The arm of a duct robot is made of two 3 mm sheet cheeks with their inner faces 50 mm apart. This part ties them together at two places and offers a seat on top: for a cable guard at one, for a camera of about 0.12 kg on an overhanging strip at the other.

Datum: the middle of the part.

- Cheeks: two M3 screws from each side, 5.5 mm above and below the middle.
- Seat: flat, 9.5 mm above the middle, with two M3 screws 11.5 mm to either side.
- At the camera's place a rod end of 9 mm radius turns about an axis 14.4 mm behind the middle.
- All screws are driven from outside, with no access for nuts.
- 240 a year.

A plain bar does everything here: its ends square up the cheeks, and its top is the seat. I mill it from 6061 flat bar to 8 × 50 × 19 mm. The 50 mm length sets the gap between the cheeks, so both end faces are machined.

At 8 mm the bar leaves 2.5 mm on either side of each M3 thread and stays clear of the turning rod end. Two screws in each end stop the bar from twisting under the overhanging camera, which a round spacer with one screw would not.

All six threads are blind and 7 mm deep. The drills from the ends stop 16.5 mm from the middle, and the holes from the top lie within 13 mm of it, so they don't meet. Both places get the same block.

The part in build123d (millimetres):

```python
"""Cross block. Ties the cheeks together; its top carries the cable guard or the camera."""

from build123d import *

PITCH = {2: 0.4, 3: 0.5, 4: 0.7, 5: 0.8, 6: 1}  # metric coarse threads
ARM_Y = 25
BLOCK_SIZE = (8, 19)
BLOCK_PITCH = 11
BLOCK_TOP_PITCH = 23
BLOCK_THREAD = 7
DOWN = (Align.CENTER, Align.CENTER, Align.MAX)


def face_at(origin, normal):
    return Plane(origin, z_dir=normal).location


def drill(d, depth):
    Cylinder(d / 2, depth, align=DOWN, mode=Mode.SUBTRACT)


def tap_drill_depth(m, depth):
    return depth + 3 * PITCH[m]


def tap(m, depth):
    """A blind thread, with the tap drill running on past it."""
    drill(m, depth)
    drill(m - PITCH[m], tap_drill_depth(m, depth))


with BuildPart() as block:
    Box(BLOCK_SIZE[0], 2 * ARM_Y, BLOCK_SIZE[1])
    with Locations(*[face_at((0, s * ARM_Y, a * BLOCK_PITCH / 2), (0, s, 0)) for s in (-1, 1) for a in (-1, 1)],
                   *[(0, s * BLOCK_TOP_PITCH / 2, BLOCK_SIZE[1] / 2) for s in (-1, 1)]):
        tap(3, BLOCK_THREAD)

result = block.part
```
